- One flat strut for a table-top robot bulldozer kit, to serve three jobs with a single part.
- All positions are along one line, from the first hole's centre.
- As a lift arm: 3.2 mm axles turn in it at 0 and 60 mm, a 3.2 mm pin passes at 132, and M3 bolts hold the scoop at 120 and 144.
- As a beam's top rail: M3 bolts at 0, 96, 108, 120, 132 and 144.
- As a tie behind the scoop: M3 bolts at 0 and 144.
- It lies against blocks 12 mm wide.
- Load: the robot's whole push, 8.5 N, goes end to end through one arm.
- Handled by children, indoors. The robot must stay light.
- 50,000 a year.

All three jobs fall on a 12 mm grid, so thirteen equal holes cover them and the strip has no wrong way round. Each hole is 3.4 mm, which clears an M3 screw and gives a 3.2 mm axle 0.2 mm of play, so no separate bearing is needed.

The strip is 156 x 12 mm, as wide as the blocks it lies on. That leaves 4.3 mm of metal beside each hole.

Thickness follows from buckling. At a hole, 8.6 mm of width remains. In 1.5 mm aluminium, I = 8.6 x 1.5³ / 12 = 2.4 mm⁴, and over 144 mm the strip holds about 80 N against 8.5. A 0.5 mm sheet would fold at 3 N.

Aluminium 5052-H32 keeps it to about 7 g. At 50,000 a year one die pierces and blanks it in a single stroke. The corners have a 1 mm radius for children's hands. The die leaves a sharp burr round the outline and the holes, so the strips are tumbled afterwards until it is gone.

CAD program (OpenSCAD, mm):

```openscad
// Frame 1x13. The origin is the middle of the strip's lower face; the first hole is at x = -72.

$fn = 96;

PITCH = 12;  // from hole to hole
HOLE = 3.4;  // ISO 273 clearance for M3; shafts run in it too
FRAME_T = 1.5;
FRAME_CORNER = 1;

module frame(rows, holes) {
    linear_extrude(FRAME_T)
        difference() {
            offset(r = FRAME_CORNER)
                square([holes * PITCH - 2 * FRAME_CORNER, rows * PITCH - 2 * FRAME_CORNER], center = true);
            for (i = [0 : holes - 1], j = [0 : rows - 1])
                translate([(i - (holes - 1) / 2) * PITCH, (j - (rows - 1) / 2) * PITCH])
                    circle(d = HOLE);
        }
}

frame(1, 13);
```
